A sweeper is towed by a sprung arm, which swings on one cross pin. Provide the piece at the arm's upper end that holds the pin's two bushes.

- Bushes: PTFE-lined, wrapped, to ISO 3547; 20 mm bore, 23 mm outside, each pressed in from one side for 20 mm, with a flange 30 across and 1.5 thick.
- The pin's lugs stand 48 apart, face to face.
- Arm: a steel tube, 30 mm square with a 2.5 mm wall. It meets this piece at right angles to the pin.
- A fixed bar passes above; its underside is 29.5 from the pin's axis. The arm stands from 55 down to 45 degrees to that bar as it lifts.
- Sideways pull on the sweeper bends the joint with 232 N m.
- Grit, rain; painted with the arm.
- 150 a year.

The piece joins a square tube to a round bore, so it is a sawn length of square bar, welded across the tube's end. S355 welds well and matches the duty of a loaded arm.

The width comes from the gap: 48, less two flanges of 1.5, less 1 mm of play, gives 44 mm. The bushes' middles are then 24 mm apart, and 232 N m put 9.7 kN on each. Over 20 x 20 mm that is 24 MPa.

The section is 40 mm square. This leaves 8.5 mm of steel round the bore and a ledge of at least 5 mm round the tube for the weld, though on two sides the corner radii round off its outer 3 mm. It can't be much larger. At full lift a corner points straight at the bar above. With 3 mm corner radii it reaches 27.0 mm and clears by 2.5; a 44 mm square would touch.

The bore is drilled and reamed after welding, since the weld would pull it out of line. Wrapped bushes are made oversize, so a bore of 23 H7 holds them. A bore 0.02 mm under 23, as for solid pressed parts, would come off the pin's running clearance.

The model, in CadQuery:

```python
"""Pivot block. Welded across the arm's top end; it carries the two bushes."""

import cadquery as cq

PIVOT_BLOCK = (44, 40)
ARM_BUSH = (23, 20, 30, 1.5)

width, side = PIVOT_BLOCK

result = (
    cq.Workplane("YZ")
    .rect(side, side)
    .extrude(width / 2, both=True)
    .edges("|X")
    .fillet(3)
    .faces(">X")
    .workplane(centerOption="CenterOfBoundBox")
    .hole(ARM_BUSH[0])  # reamed to H7 after welding; the wrapped bushes are oversize
)
```
